Inside a vacuum interrupter rated 12 kV, 630 A and 25 kA, this is the fixed one of two butting contacts, each the other's mirror image, and it must keep the arc moving so that no spot melts deeply before current zero. It is brazed to a 24 mm copper stem with a spigot 15.9 mm across and 2.95 long, whose shoulder stands 8 mm from the plane where the contacts meet; they are pressed together with 1,900 N on touch and 2,700 N closed. A metal shield of 78 mm inside diameter surrounds it and should stay 10 mm or more away, and 4,500 are needed a year.

Copper-chromium carries the current, resists welding and erodes slowly, so the contact is a pressed and sintered blank of it, machined to size.

The shield allows 58 mm at most; I take 52, which leaves 13 mm all round. Four curved slots, 3 wide and cut right through, run from near the hub out past the rim. They force the current along four petals, and its own field then drives the arc round the rim. For this the moving contact's mirrored slots must lie over these; two contacts of the same hand would push the arc opposite ways. The slots start at a radius of 13, just outside the stem's 12, so the braze joint stays whole.

The face is hollowed by 1 mm over the middle 16 to 18 mm. The contacts therefore touch, and the arc starts, outside this hollow and nearer to the petals. At the back a socket 16 across and 3 deep centres the stem's spigot with room for braze. That leaves 4 mm of metal in the middle. The rim's edges are rounded to 2 mm, because a sharp edge would raise the field.

CAD program (FreeCAD, mm):

```python
"""Contact. Four swept slots drive the arc round the rim; z = 0 is the contact face."""

from math import cos, radians, sin
import FreeCAD as App
import Part
from FreeCAD import Vector

UP = Vector(0, 0, 1)


def polar(radius, angle, about=(0, 0)):
    return about[0] + radius * cos(radians(angle)), about[1] + radius * sin(radians(angle))


SPIGOT_D = 16
SPIGOT_H = 3
CONTACT_D = 52
CONTACT_T = 8
CONTACT_SLOT = (3, [polar(14.5, 0), polar(20, 35), polar(CONTACT_D / 2 + 3, 65)])


def contact_blank(stock):
    r, seat, back = CONTACT_D / 2 + stock, SPIGOT_D / 2 - stock, CONTACT_T + stock
    blank = Part.makeCylinder(r, back + stock, Vector(0, 0, -stock))
    blank = blank.makeFillet(2, [e for e in blank.Edges if isinstance(e.Curve, Part.Circle)])
    spigot = Part.makeCylinder(seat, SPIGOT_H, Vector(0, 0, back - SPIGOT_H))
    recess = Part.makeCone(9 + stock, 8, 1 + stock, Vector(0, 0, -stock))
    return blank.cut(spigot).cut(recess)


def contact_slot(hand):
    return [Vector(u, hand * v, 0) for u, v in CONTACT_SLOT[1]]


def slot_face(points, width):
    """A round-ended slot along the arc through three points."""
    path = Part.Arc(*points).toShape()
    first, last = path.FirstParameter, path.LastParameter
    right, left = [], []
    for t in (first, (first + last) / 2, last):
        side = path.tangentAt(t).cross(UP) * (width / 2)
        right.append(path.valueAt(t) + side)
        left.append(path.valueAt(t) - side)
    start = path.valueAt(first) - path.tangentAt(first) * (width / 2)
    end = path.valueAt(last) + path.tangentAt(last) * (width / 2)
    arcs = [
        Part.Arc(*right),
        Part.Arc(right[2], end, left[2]),
        Part.Arc(left[2], left[1], left[0]),
        Part.Arc(left[0], start, right[0]),
    ]
    return Part.Face(Part.Wire([arc.toShape() for arc in arcs]))


hand = 1

# the seam of the rim lies inside a slot, so each stretch of rim is one face
contact = contact_blank(0).rotated(Vector(0, 0, 0), UP, hand * 53)
slot = slot_face(contact_slot(hand), CONTACT_SLOT[0]).extrude(UP * CONTACT_T)
for k in range(4):
    contact = contact.cut(slot.rotated(Vector(0, 0, 0), UP, 90 * k))

result = contact
Part.show(result)
```
